As a soap cutter's blade rises, the fresh slice tends to stick to it and lift. Design the part that holds the slice down.

Take zero on the bed at the front face of the upright plate, at its right edge. Distances run left, forward and up. The blade's slice side is 6 mm forward, and its right end is 25 mm left. The widest bar lies from 45.5 to 145.5 mm left; slices are up to 55 mm high, and most of their width should be covered. An air cylinder drives the blade's holder down from 161 to 81 mm above the bed with up to 589 N, between 6 and 32 mm forward. The pusher that then clears the slice away comes in from the left as far as 106.5 mm, its top 60 mm up.

The only mounting is a block on the right, 23 mm wide, its face 8 mm forward. Two 4 mm dowels stand out of it at 4 and 19 mm left, with an M4 thread midway, all 66.5 mm up.

A hand may press on the free end with 100 N. The part comes off for washing.

Held at one end and leaned on at the other, this part needs depth more than thickness. I laser it from 2 mm stainless 304, which can be washed bare, and bend it once into an angle 126 mm long.

The flat lip is 28 mm wide and so reaches 36 mm forward, with its top 4 mm under the lowered holder. The 15 mm rib hangs down to 62 mm over the bed, above the tallest slice and 2 mm over the pusher, and runs 2 mm in front of the blade.

With 100 N near the free end, the angle sees about 160 MPa at the first dowel hole, 102 mm away, and 304 yields at about 205. The lip without a rib would see about 545.

One screw alone would let the part swing down, so the rib also has two reamed holes, 4.07 mm, that slip over the dowels. For washing, only the M4 comes out. The rib's free end is mitred by 10 mm.

Without a guard the lip is a finger trap: the holder closes the gap above it from 84 mm to 4 with up to 589 N, just where a hand may lean. No lip over a 55 mm slice can leave the 25 mm that a finger needs. So I ask the frame's designer for a fixed guard round the holder's path, up to the cylinder: at the front, at both ends, underneath beyond the lip and on top beside the cylinder, as the holder rises to 8 mm below that, with no opening over 4 mm. Its front stands 34 to 36 mm forward and ends 2 mm above the lip. Its left end goes round the trip arm on the holder, which reaches 226 mm left. The machine mustn't run until this guard is on.

The lip is drawn to suit. At 21 mm wide it would stop 3 mm short of the holder's front and leave a 5 mm slot to the guard. At 28 mm it runs on under the guard's front, and still draws out forward for washing. That opens the guard from below, so the air goes off first.

CAD program (CadQuery, mm):

```python
"""Baffle. Strips the slice off the rising blade; its rib is dowelled and screwed through the block to the upright's right leg.

The origin is the free end's front corner, at the lip's underside: x runs right, y back to the blade, z up.
The constants for places (BAFFLE_X, BAFFLE_Z, BLOCK_X and so on) count from the upright's left edge and from the bench, 15 under the bed.
"""

import cadquery as cq

CLEARANCE = {3: 3.4, 4: 4.5, 6: 6.6, 8: 9}
PIN_SLIP = 4.07
LEAD_IN = 0.3  # chamfer at the mouths of tapped and reamed holes
BED_W = 200
BAFFLE_L, BAFFLE_W, BAFFLE_T, BAFFLE_R = 126, 28, 2, 2  # the lip runs on under the front of the holder's guard
BAFFLE_RIB, BAFFLE_MITRE, BAFFLE_BEND_R = 15, 10, 2  # turned down along the blade, 62 over the bed; its free end is mitred
BLOCK_W = 23
BAFFLE_X = BED_W - BAFFLE_L
BAFFLE_Z = 90
BLOCK_X, BLOCK_Z = BED_W - BLOCK_W, BAFFLE_Z + BAFFLE_T - BAFFLE_RIB
BAFFLE_SCREW_X, BAFFLE_SCREW_Z = BLOCK_X + BLOCK_W / 2, BLOCK_Z + 4.5
BAFFLE_PINS = [BAFFLE_SCREW_X + side * 7.5 for side in (-1, 1)]  # through rib and block into the upright: they keep the baffle level

# (z, x) on the rib's back
BAFFLE_HOLES, BAFFLE_REAMED = ([(BAFFLE_SCREW_Z - BAFFLE_Z, x - BAFFLE_X) for x in places] for places in ([BAFFLE_SCREW_X], BAFFLE_PINS))

baffle = (
    cq.Workplane("YZ")
    .lineTo(BAFFLE_W - BAFFLE_T - BAFFLE_BEND_R, 0)
    .tangentArcPoint((BAFFLE_W - BAFFLE_T, -BAFFLE_BEND_R), relative=False)
    .lineTo(BAFFLE_W - BAFFLE_T, BAFFLE_T - BAFFLE_RIB)
    .lineTo(BAFFLE_W, BAFFLE_T - BAFFLE_RIB)
    .lineTo(BAFFLE_W, -BAFFLE_BEND_R)
    .tangentArcPoint((BAFFLE_W - BAFFLE_T - BAFFLE_BEND_R, BAFFLE_T), relative=False)
    .lineTo(0, BAFFLE_T)
    .close()
    .extrude(BAFFLE_L)
)
baffle = baffle.edges("|Z and <X and <Y").fillet(BAFFLE_R)
baffle = baffle.edges("<X and <Z").chamfer(BAFFLE_MITRE)
baffle = (
    baffle.copyWorkplane(cq.Workplane("ZX", origin=(0, BAFFLE_W, 0)))
    .pushPoints(BAFFLE_HOLES)
    .hole(CLEARANCE[4])
    .pushPoints(BAFFLE_REAMED)
    .cskHole(PIN_SLIP, PIN_SLIP + 2 * LEAD_IN, 90)
)

result = baffle
```
